Left half of the case for a toy dog's leg and tail drives; 100,000 a year, dry rooms.

Datum: shoulder axis, dog's middle plane. (back, up) in mm; "left" is distance from the middle.
- Right half: meets it 7 left; screws at (9.8, 15.8), (31, -11), (43, 2.5), (85.8, -10.2).
- Leg hubs: 9 mm journals at (0, 0), (60, 0), each with a 17 mm angle sensor outside, screwed 12 mm off-axis.
- Sensor leads: cross the case to its right side at (37.5, -4.5), through a 9 mm hole.
- Steel gear pins, 2 mm, which must stand upright during assembly: (18.4, 7.3), (24.1, -1.5), (14.7, -6.3), (76, -10.3), (79.9, -0.6). Turning 2 mm axle: (73.9, 8).
- Gears reach 8.6 left, worms 10.5.
- Motors, axes 7 left, shaft faces: 20 x 15 x 25 at (25.8, 15.3), body rearward, and (68.5, -18.3), body forward; 12 x 10 x 12 at (67.4, 18.5), body forward.
- Cell 38 x 20 x 7, centred (20.1, -22), 1.2 left, enters from below with a 3 mm foam pad on top, squeezed to about 2.2.
- Belly panel's screw: arrives at (18, -22), 17.4 left, rising 35° rearward of vertical.
- Gear force: up to 41 N.

One piece has to place every axle, so I mould it in ABS, with a 1.7 mm wall and a floor 11.5 mm left of the middle.

The five pin holes are 1.97 mm in their deepest 3 mm. That grips the pins, so they stand while the gears go on. The axle's bore is 2.2 mm and lets it turn.

The 20 mm motors reach 17 mm left, past the floor, so their cradles bulge through it. Notches take the solder tabs. The hubs run in 9.2 mm bores, lengthened by bosses that stand 4 mm outside; posts of the same height carry the sensors.

A roof and an end wall part the cell's bay from the gears, and the bay is open below.

The belly screw enters a boss 8 mm long outside the wall, tied to it by two ribs. As the boss leans by 35°, the piece lies turned by that angle in its mould, and one straight slide cores it. The floor's edges are rounded, 0.8 mm inside and 2.5 mm outside.

CAD program (CadQuery, mm):

```python
"""Gearbox left. x points back, y to the dog's right, and z up from the ground, which lies 75 below the shoulder axis.
The last function moves the origin up to that axis and turns the piece by 35 degrees, which sets the belly screw upright."""

import math
import cadquery as cq

SHOULDER, HIP = (0, 75), (60, 75)  # x, z
TAIL_RISE = 30
DRAFT = 0.6
RIB_FILLET = 0.5
SHUT_OFF = 4
TAPER = math.tan(math.radians(DRAFT))
X, Y, Z = cq.Vector(1, 0, 0), cq.Vector(0, 1, 0), cq.Vector(0, 0, 1)


def heading(angle):
    """The direction in the side view, from +x toward +z."""
    return cq.Vector(math.cos(math.radians(angle)), 0, math.sin(math.radians(angle)))


def side(xz, y=0):
    return cq.Vector(xz[0], y, xz[1])


def step(xz, length, angle):
    return xz[0] + length * math.cos(math.radians(angle)), xz[1] + length * math.sin(math.radians(angle))


def peg(at, way, d, length, draft=DRAFT):
    """Round, d across at its start, and growing by the draft along its way."""
    if not draft:
        return cq.Solid.makeCylinder(d / 2, length, at, way)
    return cq.Solid.makeCone(d / 2, d / 2 + length * math.tan(math.radians(draft)), length, at, way)


def lead_in(at, way, d, size=0.5):
    """The chamfer at the mouth of a hole that runs along way."""
    return cq.Solid.makeCone(d / 2 + size, d / 2 - 0.1, size + 0.1, at, way)


def blade(at, way, along, width, thick, length, draft=DRAFT):
    """Oblong, width by thick at its start, and growing by the draft along its way."""
    more = length * math.tan(math.radians(draft))
    wedge = cq.Solid.makeWedge(width, length, thick, -more, -more, width + more, thick + more)
    return wedge.moved(cq.Plane(at, along, along.cross(way)).location * cq.Location((-width / 2, 0, -thick / 2)))


def beyond(at, way, size=300):
    """All that lies in front of a plane through at, which faces way."""
    return cq.Workplane(cq.Plane(at, X, way)).rect(size, size).extrude(size)


def several(parts):
    """A workplane that holds many solids, to be joined or cut together."""
    group = cq.Workplane()
    for part in parts:
        group = group.add(part)
    return group


PILOT = 1.85
CLEAR = 2.5
WELL = 5
BOSS = 4.6
TUBE = 7.6
SPIGOT, WELL_FLOOR = 1, 1.5


def pilot_hole(at, way, depth):
    return peg(at - way, way, PILOT + 2 * TAPER, depth + 1, -DRAFT)


def screw_well(at, way):
    """The tube that meets a boss's end at at, with the well for the screw's head; way leads out of the shell."""
    holes = [peg(at + way * WELL_FLOOR, way, WELL, 45), peg(at - way, way, CLEAR, 4, 0)]
    return peg(at - way * SPIGOT, way, TUBE, 45), holes


MODULE = 0.5
PIN_D = 2
JOURNAL = 0.2
PIN_TIGHT = 0.03


def centres(a, b, module=MODULE):
    return (a + b) * module / 2


def tip(teeth, module=MODULE):
    return (teeth / 2 + 1) * module


WORM_WHEEL, PINION, SPUR, LAST_PINION, OUTPUT = 20, 12, 30, 8, 32
LAST_MODULE = 0.8
WORM_D = 6
WORM_REACH = 7.4  # from the motor's face to the worm wheel
BOX_SEAM, BOX_LEFT, BOX_WALL, BOX_FILLET = -7, -11.5, 1.7, 0.8
SLOT_PLAY = 0.3
WORM_WHEEL_Y = -8.6
FIRST_Y = -4.5
SECOND_Y = -0.5
END_PLAY, AXLE_BOSS = 0.15, 4.2
PIN_GRIP = 3
PIN_Y = {"wheel": -14, "first": -14, "second": -12}
POSTURE_CAN = MOTOR_D, MOTOR_FLATS, MOTOR_L = 20, 15, 25  # 130-size motor
MOTOR_NOSE = (6, 1.6)
MOTOR_TAIL = (10, 2)
TAB_ROOM = 3.2
MOTOR_TABS = (MOTOR_FLATS / 2, 2.3 - MOTOR_L)  # root: on a flat of the end cap


def train(axis, angles, worm_side):
    """Axles from the output back to the worm wheel, and the motor's face; worm_side is 1 above the wheel and -1 below."""
    second = step(axis, centres(OUTPUT, LAST_PINION, LAST_MODULE), angles[0])
    first = step(second, centres(SPUR, PINION), angles[1])
    wheel = step(first, centres(SPUR, PINION), angles[2])
    face = (wheel[0] + worm_side * WORM_REACH, wheel[1] + worm_side * (WORM_D + WORM_WHEEL * MODULE) / 2)
    return dict(axis=axis, second=second, first=first, wheel=wheel, motor=face, way=-worm_side, can=POSTURE_CAN)


TRAINS = {"shoulder": train(SHOULDER, (-23, 27, 123), 1), "hip": train(HIP, (TAIL_RISE, -55, -112), -1)}
BOX_OUTLINE = [(-16, 58.3, 12), (-1.1, 58.3, 1), (-1.1, 47.2, 3), (82, 47.2, 8), (82, 61, 1), (90.3, 61, 4), (90.3, 77.2, 6), (77.5, 99.3, 3), (71.3, 99.3, 2), (69.2, 100.5, 3),
               (13.8, 100.5, 5), (3, 91, 2), (-16, 91, 15)]  # x, z, radius
BOX_SCREWS = [(9.8, 90.8), (31, 64), (43, 77.5), (85.8, 64.8)]
CABLE_WAY = (37.5, 70.5)
CABLE_WAY_D = 9
CELL = (20.1, 53)
CELL_SIZE = (38, 20, 7)
BAY_L = CELL_SIZE[0] + 1
BAY_RIM = 50.5
BAY_WALL = 1.2
HUB_D = 9
SENSOR_EAR = 12
SENSOR_STAND = 4
SENSOR_TURN = {"shoulder": 110, "hip": 200}
BELLY_MEET, BELLY_BOSS_L, BELLY_HOLLOW = cq.Vector(18, -17.4, 53), 8, 2.1
CRANK_AT = TRAINS["hip"]["second"]
CRANK_TEETH = 30
TAIL_WORM_REACH = 6.5
TAIL_CAN = (12, 10, 12)
TAIL_MOTOR_BOSS = (4, 0.8)
TAIL_TRAIN = dict(motor=(CRANK_AT[0] - TAIL_WORM_REACH, CRANK_AT[1] + (WORM_D + CRANK_TEETH * MODULE) / 2), way=1, can=TAIL_CAN)
CRANK_Y = 11.2
CRANK_W = 2.8
CRANK_AXLE_L = 2 * (CRANK_Y + CRANK_W)
BELLY_LEAN = 35
BELLY_AT = cq.Plane(side(SHOULDER), heading(-BELLY_LEAN), heading(90 - BELLY_LEAN))  # z points into the body


def rounded(corners, more=0):
    """A closed wire in the side view, from corners with radii."""
    face = cq.Face.makeFromWires(cq.Wire.makePolygon([side(c) for c in corners], close=True))
    for x, z, r in corners:
        corner = min(face.Vertices(), key=lambda v: (v.Center() - side((x, z))).Length)
        face = face.fillet2D(r, [corner])
    wire = face.outerWire()
    return wire.offset2D(more, "intersection")[0] if more else wire


def dish(wire, y0, y1, radius):
    """A wire of the side view, drawn from y0 down to y1, where it is smaller by the draft and has round edges."""
    small = wire.offset2D(-abs(y1 - y0) * TAPER, "intersection")[0]
    slab = cq.Solid.makeLoft([wire.translate(Y * y0), small.translate(Y * y1)], True)
    return cq.Workplane(obj=slab).faces("<Y").edges().fillet(radius)


def slotted(at, way, d, length, draft=DRAFT):
    """A seat for something round that leaves it free along x."""
    far = d + 2 * length * math.tan(math.radians(draft))
    return (
        cq.Workplane(cq.Plane(at, X, way))
        .slot2D(SLOT_PLAY + d, d)
        .workplane(offset=length)
        .slot2D(SLOT_PLAY + far, far)
        .loft(ruled=True)
    )


def motor_plane(train):
    """On the motor's face, with z along its shaft and x across its round sides."""
    return cq.Plane(side(train["motor"], BOX_SEAM), Y, X * train["way"])


def cradle(train, more):
    """The room for a motor in the left half, or the wall round it."""
    plane, (d, flats, length) = motor_plane(train), train["can"]
    middle = plane.origin - plane.zDir * (length / 2)
    length += 2 * more
    can = peg(middle - plane.zDir * (length / 2 + 1), plane.zDir, d + 2 * more, length + 2, 0)
    return cq.Workplane(obj=can).intersect(blade(middle + Y, -Y, X, length + 0.14, flats + 2 * more + 0.14, 14, -DRAFT))


def motor_holes():
    """Seats for the posture motors' bearing bosses."""
    holes = []
    for m in [motor_plane(train) for train in TRAINS.values()]:
        holes.append(peg(m.origin - m.zDir, m.zDir, MOTOR_NOSE[0] + 0.1, 3, 0))
        holes.append(peg(m.origin + m.zDir * (1 - MOTOR_L), -m.zDir, MOTOR_TAIL[0] + 0.1, 3.2, 0))
    return holes


def cradle_notches():
    """Room in the cradles for the soldered tabs of all three motors, and for the tail motor's nose."""
    tail, deep = motor_plane(TAIL_TRAIN), BOX_SEAM + 1 - BOX_LEFT
    flat, along = MOTOR_TABS
    notches = [blade(motor_plane(train).toWorldCoords((1, flat + 1, along)), -Y, X, TAB_ROOM + 0.2, 3, deep, -DRAFT) for train in TRAINS.values()]
    return [*notches, blade(tail.toWorldCoords((1, 0, -TAIL_CAN[2] - 1)), -Y, X, 3, TAIL_MOTOR_BOSS[0] + 0.4, deep + 0.7, -DRAFT),
            peg(tail.origin - tail.zDir, tail.zDir, TAIL_MOTOR_BOSS[0] + 0.1, 3, 0)]


def axles():
    """Each axle with the y of the face that its gears run on, and of its pin's foot; the crank's axle has none."""
    for train in TRAINS.values():
        yield train["wheel"], WORM_WHEEL_Y - END_PLAY, PIN_Y["wheel"]
        yield train["first"], FIRST_Y - END_PLAY, PIN_Y["first"]
        crank = train["second"] == CRANK_AT
        yield train["second"], (WORM_WHEEL_Y if crank else SECOND_Y) - END_PLAY, None if crank else PIN_Y["second"]


def cell_door():
    """The bay is open below, so the cell comes out when the belly panel is off. Its rim rises from the seam."""
    door = blade(side((CELL[0] - 2, BAY_RIM), BOX_SEAM + 1), -Y, X, BAY_L + 4.5, 12, 22)
    return cq.Workplane(obj=door).cut(beyond(side((0, BAY_RIM), BOX_SEAM), Z + Y * math.tan(math.radians(SHUT_OFF))))


def box_shell():
    """The outside of the left half."""
    return dish(rounded(BOX_OUTLINE), BOX_SEAM, BOX_LEFT - BOX_WALL, BOX_FILLET + BOX_WALL)


def box_rooms():
    """The room for the gears, and the bay for the cell and its foam pad, which a roof and an end wall part from it. Both are rounded at their floor."""
    (_, under, _), (front, foot, corner) = BOX_OUTLINE[0], BOX_OUTLINE[2]
    end, roof = CELL[0] + BAY_L / 2 + 0.2, under + BOX_WALL - BAY_WALL
    back = end + BAY_WALL - BOX_WALL
    gears = rounded([BOX_OUTLINE[0], (back, under, 0.5), (back, foot, corner), *BOX_OUTLINE[3:]], -BOX_WALL)
    bay = rounded([(x, z, BAY_WALL) for x, z in ((front + BOX_WALL, foot - 3), (end, foot - 3), (end, roof), (front + BOX_WALL, roof))])
    return dish(gears, BOX_SEAM + 1, BOX_LEFT, BOX_FILLET).union(dish(bay, BOX_SEAM + 1, BOX_LEFT, BOX_FILLET))


def gearbox_left_in_place():
    outside, meets, trains = BOX_LEFT - BOX_WALL, [side(p, BOX_SEAM - SPIGOT) for p in BOX_SCREWS], (*TRAINS.values(), TAIL_TRAIN)
    wells, left = [screw_well(p, -Y) for p in meets], beyond(side((0, 0), BOX_SEAM), -Y)
    crank_room = peg(side(CRANK_AT, BOX_LEFT), Y, 2 * tip(CRANK_TEETH) + 2, 8)
    tail = motor_plane(TAIL_TRAIN)
    tail_bed = blade(tail.origin - tail.zDir * (TAIL_CAN[2] / 2), -Y, X, TAIL_CAN[2] + 2 * BOX_WALL + 0.2, TAIL_CAN[1] + 2 * BOX_WALL + 0.2, 5)

    # the hollow, less the tubes, the rib and the motors' walls that stand in it
    walls = [cq.Workplane(obj=tail_bed), *(cradle(train, BOX_WALL) for train in trains)]
    beds = [cradle(train, 0.05).edges("not >Y").fillet(RIB_FILLET) for train in trains]
    rooms = (
        box_rooms()
        .cut(several([*(tube for tube, _ in wells), blade(side(step(BOX_SCREWS[1], 3.4, -90), BOX_SEAM), -Y, X, 6, 2.2, 8)]))
        .cut(several(wall.cut(crank_room) for wall in walls))
        .union(several(beds))
    )
    box = box_shell().union(several(cradle(train, BOX_WALL).intersect(left) for train in trains)).cut(rooms)

    # bosses for the axles, stands for the sensors, and bearings
    stands = [side(step(train["axis"], SENSOR_EAR, SENSOR_TURN[name]), outside - SENSOR_STAND) for name, train in TRAINS.items()]
    bearings = [side(p, outside - SENSOR_STAND) for p in (SHOULDER, HIP)]
    box = (
        box.union(several(peg(side(p, face), -Y, AXLE_BOSS, face - outside - 0.5) for p, face, _ in axles()))
        .union(several(peg(side(p, -CRANK_AXLE_L / 2 - 1.3), Y, AXLE_BOSS, 2.6) for p, _, foot in axles() if foot != PIN_Y["second"]))
        .union(several([*(peg(p, Y, BOSS, SENSOR_STAND + 0.5) for p in stands), *(peg(p, Y, HUB_D + 3, SENSOR_STAND + 0.5) for p in bearings)]))
    )

    # holes for screws and motors; the last screw's seat is a slot
    seats = [*(peg(p, Y, BOSS + 0.15, SPIGOT + 2.5, 1) for p in meets[:-1]), slotted(meets[-1], Y, BOSS + 0.15, SPIGOT + 1, 1)]
    box = box.cut(several([*(pilot_hole(p, Y, 6.5) for p in stands), *(hole for _, holes in wells for hole in holes), *seats, *motor_holes(), *cradle_notches()]))

    for p, face, foot in axles():
        d, floor = (PIN_D - PIN_TIGHT, side(p, foot)) if foot else (PIN_D + JOURNAL, side(p, -CRANK_AXLE_L / 2 - END_PLAY))
        box = box.cut(several([peg(floor, Y, d, PIN_GRIP, 0), peg(floor + Y * PIN_GRIP, Y, d, 11), lead_in(side(p, face), -Y, d, 0.4)]))

    hubs = [peg(side(p, BOX_LEFT + 1), -Y, HUB_D + JOURNAL, 12) for p in (SHOULDER, HIP)]
    return (
        box.cut(several([*hubs, *(lead_in(p, Y, HUB_D + JOURNAL) for p in bearings)]))
        .cut(peg(side(CABLE_WAY, -15), Y, CABLE_WAY_D, 6, 0))
        .cut(cell_door())
    )


def make_gearbox_left():
    """It leans like the belly panel, and has the boss for that panel's left screw. Two ribs tie the boss to the cell's bay, up to the roof that backs them."""
    meet, wall, deep = BELLY_AT.toLocalCoords(BELLY_MEET), BOX_LEFT - BOX_WALL, BELLY_BOSS_L - BOX_WALL
    foot = cq.Vector(meet.x, wall, meet.z)
    boss = blade(foot + Z * (BELLY_BOSS_L / 2), -Y, Z, BELLY_BOSS_L, BOSS + 0.1, wall - meet.y + BOSS / 2, -DRAFT)
    return (
        gearbox_left_in_place()
        .translate((0, 0, -SHOULDER[1]))
        .rotate((0, 0, 0), (0, 1, 0), -BELLY_LEAN)
        .union(cq.Workplane(obj=boss).faces("<Y").edges("|Z").fillet(2))
        .cut(several([pilot_hole(meet, Z, deep), blade(foot - Y * (BELLY_HOLLOW / 2), Z, Y, BELLY_HOLLOW, BELLY_HOLLOW, deep, -DRAFT)]))
    )


result = make_gearbox_left()
```
